The body of a screw-on pourer for laboratory bottles: liquid runs out through it while air returns. Sizes in mm; heights from the bottle's rim.

- Bottle: bore 30, a few 34; rim 38 across.
- A loose collar passes over the outlet end, then clamps the body with up to 370 N: flat ceiling at 10.2, 3 thick, hole 23, chamfered 1.5 below.
- A dry rubber ring, bore 32, cord 3, backs the seal, squeezed 15 to 25%.
- A 4 x 3 air tube pushes in from below.
- The outlet leans 45°. One cap shuts both passages; its bore is 16.3 for 1 mm, then tapers from 16.54 at 2 to 16 at 11, and is 26 deep.
- A strap grips a 19 round, 15.5 behind the cap's mouth.
- Acids, solvents, 121 °C steam. Tipped to 120°, a flooded air passage must clear.
- 3,000 a year; the shop can't bend plastics hot.

Acids, solvents and steam together point to PTFE. With no hot bending, the body is turned from both ends of a mitred rod, and its elbow is milled.

A 29.5 spigot enters the 30 bore. The 0.8 lip covers the rim, and a 2.4 groove behind it squeezes the stretched cord 19%. Solid PTFE from 30 to 33 takes the clamp: 370 N on 148 mm² is 2.5 MPa. In wider necks a 22.5 hub centres it, but the stop shrinks, and at 34 it is gone, as the solid ends at 33: only the thin lip and the ring then bear the clamp, so tighten lightly.

Liquid runs through an 8 bore, then a 7 one, on the low side. Air has 3, then 3.8. The air inlet opens 10 behind the outlet, so at 120° it stands 11.6 higher: 114 Pa, against 76 Pa of meniscus.

Both passages end beyond a 16.5 cone of 6%, which the cap's taper grips with 0.08 of press. The 16.1 neck behind leaves the cap's 16.3 mouth free. The tube's socket is 3.8 by 10, for 0.2 of press.

The part in FreeCAD (millimetres):

```python
"""Spout. Heights run up from the spigot's lower face, which lies 4 below the bottle's rim."""

from math import radians, tan

import FreeCAD as App
import Part
from FreeCAD import Vector

SPIGOT_D, SPIGOT_H = 29.5, 4
LIP_D, LIP_T = 38, 0.8
GROOVE_D, GROOVE_W = 33, 2.4  # round floor; squeezes the ring 19%, and leaves a solid land over the rim as the stop
FLANGE_T, FLANGE_EDGE = 7, 1
HUB_D, HUB_H = 22.5, 2.5  # the collar's hole centres the lip on a wide neck
EDGE = 0.5
STEM_D = 19
BEND_Z, BEND_R, LEAN = 29, 18, 45  # the machines only cut PTFE: a milled elbow with straight bores, instead of one bent hot
LEG, SHOULDER = 18, 1.5
NOZZLE_D, NOZZLE_L = 16.1, 4
RAMP_L = 3  # the cap's catch climbs it to come off
CONE_D, CONE_L, TAPER, CONE_EDGE = 16.5, 5, 0.06, 0.2  # the cap wedges on this 6% cone
BEAK_D, BEAK_L = 9.5, 10  # carries the outlet past the air inlet, whose head then clears a flooded vent
DRIP_LAND, DRIP_ANGLE = 0.4, 30  # thin edge that cuts the stream off
POUR_D, POUR_X = 8, -3  # on the low side when pouring
OUTLET_D = 7  # meets the ball end of the stem's bore, so that the corner has no pocket
VENT_X = 4.4
VENT_D, INLET_D = 3, 3.8  # opens in the cone's face, so that the cap shuts it too
INLET_PAST, DRILL_POINT = 0.5, 118  # the wider drill takes the end of the narrower hole away
SOCKET_D, SOCKET_L = 3.8, 10  # grips tube of 4 outside
GROOVE_Z = SPIGOT_H + LIP_T + GROOVE_W / 2
BASE_H = GROOVE_Z + GROOVE_W / 2 + FLANGE_T
CONE_Z = LEG + NOZZLE_L + RAMP_L
INLET_Z = CONE_Z + CONE_L
TIP = INLET_Z + BEAK_L
DRIP_D = OUTLET_D + 2 * DRIP_LAND
X, Y, Z = Vector(1, 0, 0), Vector(0, 1, 0), Vector(0, 0, 1)
ELBOW_END = (App.Placement(Vector(-BEND_R, 0, BEND_Z), App.Rotation(Y, -LEAN))
             * App.Placement(Vector(BEND_R, 0, 0), App.Rotation()))


def into_elbow(x):
    """Each passage is drilled from both ends, x off the axis; its two holes meet this far inside the elbow."""
    return (BEND_R + x) * tan(radians(LEAN / 2))


def drilled(d, depth):
    """Radius and depth of a drilled hole, with the drill's point."""
    return [(0, 0), (d / 2, 0), (d / 2, depth), (0, depth + d / 2 / tan(radians(DRILL_POINT / 2)))]


def base_outline():
    """Radius and height, from the spigot's face to the stem."""
    spigot, lip, hub, stem = SPIGOT_D / 2, LIP_D / 2, HUB_D / 2, STEM_D / 2
    return [(spigot - EDGE, 0), (spigot, EDGE), (spigot, SPIGOT_H), (lip, SPIGOT_H), (lip, BASE_H - FLANGE_EDGE),
            (lip - FLANGE_EDGE, BASE_H), (hub, BASE_H), (hub, BASE_H + HUB_H), (stem, BASE_H + HUB_H + hub - stem)]


def nozzle_outline():
    """Radius and length from the elbow's end, from the cone's face back to the shoulder."""
    small = (CONE_D - TAPER * (CONE_L - EDGE)) / 2
    return [(small - CONE_EDGE, INLET_Z), (small, INLET_Z - EDGE), (CONE_D / 2, CONE_Z), (NOZZLE_D / 2, LEG + NOZZLE_L),
            (NOZZLE_D / 2, LEG + SHOULDER), (STEM_D / 2, LEG)]


def turned(outline, place=App.Placement()):
    """Solid turned from radii and heights about the z axis of its place."""
    points = [Vector(r, 0, z) for r, z in outline]
    face = Part.Face(Part.makePolygon(points + points[:1]))
    return face.revolve(Vector(0, 0, 0), Z, 360).transformed(place.toMatrix())


base = turned([(0, 0), *base_outline(), (STEM_D / 2, BEND_Z), (0, BEND_Z)])

low, high = GROOVE_Z - GROOVE_W / 2, GROOVE_Z + GROOVE_W / 2
floor_x, outside = (GROOVE_D + GROOVE_W) / 2, LIP_D / 2 + 1
groove_floor = Part.Arc(Vector(floor_x, 0, high), Vector(GROOVE_D / 2, 0, GROOVE_Z), Vector(floor_x, 0, low)).toShape()
groove_sides = Part.makePolygon([Vector(floor_x, 0, low), Vector(outside, 0, low),
                                 Vector(outside, 0, high), Vector(floor_x, 0, high)])
groove = Part.Face(Part.Wire([groove_floor] + groove_sides.Edges)).revolve(Vector(0, 0, 0), Z, 360)
base = base.cut(groove)

stem_end = Part.Face(Part.Wire(Part.makeCircle(STEM_D / 2, Vector(0, 0, BEND_Z))))
elbow = stem_end.revolve(Vector(-BEND_R, 0, BEND_Z), -Y, LEAN)

nozzle = turned([(0, 0), (STEM_D / 2, 0), *nozzle_outline()[::-1], (0, INLET_Z)], ELBOW_END)

bevel = (BEAK_D - DRIP_D) / 2 / tan(radians(DRIP_ANGLE))
beak = turned([(0, 0), (BEAK_D / 2, 0), (BEAK_D / 2, BEAK_L - bevel), (DRIP_D / 2, BEAK_L), (0, BEAK_L)],
              ELBOW_END * App.Placement(Vector(POUR_X, 0, INLET_Z), App.Rotation()))

spout = base.fuse([elbow, nozzle, beak]).removeSplitter()

corner = BEND_Z + into_elbow(POUR_X)
bore = Part.makeCylinder(POUR_D / 2, corner, Vector(POUR_X, 0, 0))
ball_end = Part.makeSphere(POUR_D / 2, Vector(POUR_X, 0, corner), Z, 0, 90, 360)
spout = spout.cut(bore.fuse(ball_end))

socket = [(0, 0), (SOCKET_D / 2 + EDGE, 0), (SOCKET_D / 2, EDGE), (SOCKET_D / 2, SOCKET_L), (0, SOCKET_L)]
down = App.Rotation(X, 180)
vent = App.Placement(Vector(VENT_X, 0, 0), App.Rotation())
for mouth, outline in (
        (ELBOW_END * App.Placement(Vector(POUR_X, 0, TIP), down), drilled(OUTLET_D, TIP + into_elbow(POUR_X))),
        (ELBOW_END * App.Placement(Vector(VENT_X, 0, INLET_Z), down),
         drilled(INLET_D, INLET_Z + into_elbow(VENT_X) + INLET_PAST)),
        (vent, drilled(VENT_D, BEND_Z + into_elbow(VENT_X))),
        (vent, socket)):
    spout = spout.cut(turned(outline, mouth))

result = spout.removeSplitter()
Part.show(result)
```
